Sixty times a year a welding machine's cabinet needs its back closed between side walls 853 mm apart, from 145 to 1198 mm above ground, with 380 V parts inside; places below are mm from the cabinet's left edge/above ground, and the left side wall is 6 mm thick. A door covering 355-850/215-1155 must overlap its opening by 15 mm all round, and two channels at 92 and 292, their tops at 675, bring about 70 kg of the transformer's weight. Water fittings 26 mm across pass at 140/250 and 140/330, an M50 x 1.5 cable gland screws in at 785/185, a 120 mm fan with M4 screws on a 105 mm square blows in at 192/480, the warm air leaves round 192/1040, and clips for heavy cables are held by M5 screws from inside, at 315/420, 315/590, 315/760, 220/1160 and 460/1160. Behind each water fitting a manifold lies against the wall, held by two M6 screws that pass through from outside: at 78/261 and 202/239 for the lower one, at 78/341 and 202/319 for the upper. The door's safety switch sits inside on two M4 screws at 668/222.5 and 692/222.5.

This wall closes and supports, but aligns nothing, so it can be thin. In 6 mm S235 plate it weighs about 0.46 m2 x 6 mm x 7.85 = 22 kg; at 20 mm it would be 72 kg. Six millimetres still give the M4 and M5 screws more than a diameter of thread and the M50 gland four turns, so none of them needs a nut.

The laser cuts the outline and openings in one go, and the threads follow in a jig.

The door's opening is 465 x 910 mm, which leaves the 15 mm overlap. It lies toward the right, so the left 364 mm stay whole apart from holes and vents, and there the transformer's channels are welded on.

Air enters through six slots of 90 x 8 mm before the fan and leaves through twelve more at the top; with twice the area, the outlet adds little resistance. Slots 8 mm high stop a 12 mm test finger, so live parts stay out of reach. The water fittings get 30 mm holes, 2 mm clear all round.

The part in FreeCAD (millimetres):

```python
"""Rear wall."""

import FreeCAD as App
import Part
from FreeCAD import Vector

Y = Vector(0, 1, 0)
SIDES = (-1, 1)
CLEARANCE = {3: 3.4, 4: 4.5, 5: 5.5, 6: 6.6, 8: 9, 10: 11, 12: 13.5}
WIDTH, HEIGHT = 865, 1225
BASE_TOP = 145
WALL = 6
LID_HIGH = 25
LID_GAP = 2
WALL_Z = (BASE_TOP, HEIGHT - LID_HIGH - LID_GAP)
DOOR_LAP = 15
HINGE_GAP = 7.5
SIDE_HINGE = (74.5, 190)
REAR_DOOR = (495, 940)
REAR_HINGE = (WIDTH - HINGE_GAP, 215)
MAINS_GLAND = (785, 185)
MAINS_THREAD = 50
WELD_CABLE = 10
CLEAT = (12, 2.2, 1.6, 10)
FAN_AT = (192, 480)
FAN_SCREWS = [(u * 52.5, v * 52.5) for u in SIDES for v in SIDES]
DOOR_SWITCHES = {"side": (430, SIDE_HINGE[1] + DOOR_LAP), "rear": (680, REAR_HINGE[1] + DOOR_LAP)}
DOOR_SWITCH_SCREWS = [(u * 12, -7.5) for u in SIDES]
MANIFOLDS = [(140, 250), (140, 330)]
MANIFOLD_SCREWS = [(u * 62, v * 11) for u, v in ((-1, 1), (1, -1))]
FEED_CLEATS = [(330, z) for z in (420, 590, 760)]
RETURN_CLEATS = [(x, 1175) for x in (460, 220)]


def cleat_screws(d):
    """Where cleats of this diameter are screwed to the wall."""
    reach = d / 2 + CLEAT[3]
    return [(x - reach, z) for x, z in FEED_CLEATS] + [(x, z - reach) for x, z in RETURN_CLEATS]


def block(x, z):
    """A box between limits, as thick as the wall."""
    return Part.makeBox(x[1] - x[0], WALL, z[1] - z[0], Vector(x[0], -WALL, z[0]))


def drill(d, points):
    """Holes through the wall at (x, z) points."""
    return [Part.makeCylinder(d / 2, WALL, Vector(x, 0, z), -Y) for x, z in points]


def slot(x, z, length, width):
    """A slot through the wall, lying along x."""
    r = width / 2
    u = length / 2 - r
    a, b = Vector(x - u, 0, z + r), Vector(x + u, 0, z + r)
    c, d = Vector(x + u, 0, z - r), Vector(x - u, 0, z - r)
    wire = Part.Wire([
        Part.LineSegment(a, b).toShape(),
        Part.Arc(b, Vector(x + u + r, 0, z), c).toShape(),
        Part.LineSegment(c, d).toShape(),
        Part.Arc(d, Vector(x - u - r, 0, z), a).toShape(),
    ])
    return Part.Face(wire).extrude(-Y * WALL)


def door_opening(hinge, door, hand):
    """hand: the way along the wall from the hinge to the door."""
    middle, half = hinge[0] + hand * (HINGE_GAP + door[0] / 2), door[0] / 2 - DOOR_LAP
    opening = block((middle - half, middle + half), (hinge[1] + DOOR_LAP, hinge[1] + door[1] - DOOR_LAP))
    corners = [e for e in opening.Edges if abs(e.CenterOfMass.y + WALL / 2) < 1e-4]
    return opening.makeFillet(8, corners)


wall = block((WALL, WIDTH - WALL), WALL_Z)
cuts = [door_opening(REAR_HINGE, REAR_DOOR, -1)]
cuts += drill(30, MANIFOLDS)
cuts += drill(MAINS_THREAD, [MAINS_GLAND])
cuts += drill(5, cleat_screws(WELD_CABLE))
cuts += drill(CLEARANCE[6], [(x + u, z + v) for x, z in MANIFOLDS for u, v in MANIFOLD_SCREWS])
for (x, z), holes in ((FAN_AT, FAN_SCREWS), (DOOR_SWITCHES["rear"], DOOR_SWITCH_SCREWS)):
    cuts += drill(4, [(x + u, z + v) for u, v in holes])
# air enters through the fan, and leaves above the transformer
for (x, z), columns in ((FAN_AT, 1), ((FAN_AT[0], 1040), 2)):
    for i in range(columns):
        for j in range(6):
            cuts.append(slot(x + (i - (columns - 1) / 2) * 105, z + (j - 2.5) * 16, 90, 8))

result = wall.cut(cuts)
Part.show(result)
```
